Please design the lid for the access opening in a drone body's top plate. Builders lift it to reach the payload nuts, and may fix a light flight controller to it.

The opening is a regular hexagon centred on the body, 64 mm from centre to each corner before the corners are rounded to 3 mm. The first corner lies at 30 degrees. The plate round it is 1.5 mm thick and should run on level with the lid. Six posts with M3 threads stand in the corners, 59.5 mm from the centre, their tops level with the plate's underside. Screw heads are up to 5.7 mm across.

There is no flight load to speak of. It sees dust and drizzle, and is taken off often. 200 a year.

Lying level with its surroundings fixes the thickness at 1.5 mm. I use aluminium 7075-T6 sheet, routed and anodised like any outdoor cover; it stays flat when it is taken off and put back often.

The outline is the opening drawn in by 0.3 mm on every side, with 2.7 mm corners to keep that gap even. It drops in without being forced, and fits in any of six positions.

The corner screws are the tight spot. Their centres lie 3.6 mm from the two nearest edges, so a 5.7 mm head still bears wholly on the lid, with 0.7 mm to spare. The holes are 3.2 mm. I leave the middle plain, since each builder's controller has its own pattern.

A lid with corner holes alone would give no hold for lifting it out: it lies level, the 0.3 mm gap is too narrow for a fingernail, and a post stands under every corner hole. So one M3 thread goes through the sheet, 45 mm from the centre toward the middle of a side, where nothing stands close beneath; a corner screw turned a few turns into it serves as a handle. Left open, it adds about 5 mm² to the 115 mm² of the gap round the lid, so it lets in little more drizzle.

The part in CadQuery (millimetres):

```python
"""Hatch."""

import math
import cadquery as cq

ARMS = 6
ARM_STEP = 360 / ARMS
SHEET = 1.5
M3, M3_CLEAR = 3, 3.2
HATCH_R, HATCH_GAP, HATCH_CORNER = 64, 0.3, 3
HATCH_SCREW_R = 59.5
HATCH_LIFT_R = 45                               # a thread toward the middle of a side: a corner screw in it lifts the lid

hatch = (
    cq.Workplane("XY")
    .polygon(ARMS, 2 * (HATCH_R - HATCH_GAP / math.cos(math.radians(ARM_STEP / 2))))
    .extrude(SHEET)
    .edges("|Z")
    .fillet(HATCH_CORNER - HATCH_GAP)
    .rotate((0, 0, 0), (0, 0, 1), ARM_STEP / 2)
)
hatch = (
    hatch.faces(">Z")
    .workplane(origin=(0, 0, 0))
    .polarArray(HATCH_SCREW_R, ARM_STEP / 2, 360, ARMS)
    .hole(M3_CLEAR)
)
hatch = (
    hatch.faces(">Z")
    .workplane(origin=(0, 0, 0))
    .pushPoints([(HATCH_LIFT_R, 0)])
    .hole(M3)                                   # tapped M3, drawn at the thread's outer diameter
)

result = hatch
```
